- Fixes a robot's welding cable to the outside of its moving arm and head.
- The cable is gripped through a slit rubber bush: 15 mm bore, 21 mm outside, 24 mm long. The bush lies on the seat.
- Seat: a flat face with two M6 threads 48 mm apart, one on each side of the cable. The faces on the arm are about 70 x 28 mm.
- Load: up to 570 mm of free cable, about 0.5 kg, swung about by the arm all day.
- The bush must be squeezed enough that the cable doesn't creep, and the same each time, whoever tightens the screws.
- Weld spatter and dust; the part is in full view.
- 6,000 a year, four in each robot.

The squeeze must not depend on the fitter, so the clamp's shape sets it. It is a saddle whose feet go down flat on the seat. Its inside is 20.5 wide and 20.5 high for a 21 mm bush, which is therefore always squeezed by 0.5.

I cut a strip of 2 mm DC01, 24 wide like the bush, and form it over a mandrel: a half circle of 10.25 inside radius, straight legs, and two feet turned out with a radius of 2. At this load the sheet hardly works; 2 mm keeps the feet flat under the M6 heads.

The 6.6 holes are 48 apart, and 9 mm of strip runs on beyond each, so the clamp is 66 long and stays on the arm's 70 mm faces. Zinc plating goes on after forming, so the cut edges are covered too.

The model, in FreeCAD:

```python
"""Hose clamp."""

import math
import FreeCAD as App
import Part
from FreeCAD import Vector

CENTRE = (0, 0)
CLEAR = {3: 3.4, 4: 4.5, 5: 5.5, 6: 6.6, 8: 9, 10: 11, 12: 13.5, 16: 18}


def polar(radius, angle, about=CENTRE):
    return about[0] + radius * math.cos(math.radians(angle)), about[1] + radius * math.sin(math.radians(angle))


CLAMP_PITCH = 48
CLAMP_W = 24
HOSE_D = 20.5

CLAMP_T = 2
CLAMP_R = 2
CLAMP_FOOT = CLAMP_PITCH / 2 - HOSE_D / 2 - CLAMP_T - CLAMP_R
CLAMP_START, CLAMP_END = -9, CLAMP_PITCH + 9


def spot(x, z):
    return Vector(x, -CLAMP_W / 2, z)


def sheet_side(z, bend_radius, hose_radius):
    """The edges along one side of the bent sheet, from foot to foot."""
    bend_z = CLAMP_T + CLAMP_R
    bends = [
        (bend_radius, (CLAMP_FOOT, bend_z), -90, 0),
        (hose_radius, (CLAMP_PITCH / 2, HOSE_D / 2), 180, 0),
        (bend_radius, (CLAMP_PITCH - CLAMP_FOOT, bend_z), 180, 270),
    ]
    edges, last = [], spot(CLAMP_START, z)
    for radius, centre, a0, a1 in bends:
        start, middle, end = (spot(*polar(radius, a, centre)) for a in (a0, (a0 + a1) / 2, a1))
        edges.append(Part.makeLine(last, start))
        edges.append(Part.Arc(start, middle, end).toShape())
        last = end
    edges.append(Part.makeLine(last, spot(CLAMP_END, z)))
    return edges


def make_hose_clamp():
    upper = sheet_side(CLAMP_T, CLAMP_R, HOSE_D / 2 + CLAMP_T)
    lower = sheet_side(0, CLAMP_R + CLAMP_T, HOSE_D / 2)
    start, end = (Part.makeLine(spot(x, 0), spot(x, CLAMP_T)) for x in (CLAMP_START, CLAMP_END))
    profile = Part.Face(Part.Wire([*upper, end, *reversed(lower), start]))
    clamp = profile.extrude(Vector(0, CLAMP_W, 0))

    # Upright edges at the ends of the feet
    corners = [e for e in clamp.Edges
               if abs(e.CenterOfMass.z - CLAMP_T / 2) < 1e-3
               and min(abs(e.CenterOfMass.x - x) for x in (CLAMP_START, CLAMP_END)) < 1e-3
               and abs(e.CenterOfMass.y) > CLAMP_W / 2 - 1e-3]
    clamp = clamp.makeFillet(3, corners)

    for x, y in (CENTRE, (CLAMP_PITCH, 0)):
        clamp = clamp.cut(Part.makeCylinder(CLEAR[6] / 2, CLAMP_T + 2, Vector(x, y, -1)))
    return clamp


result = make_hose_clamp()
Part.show(result)
```
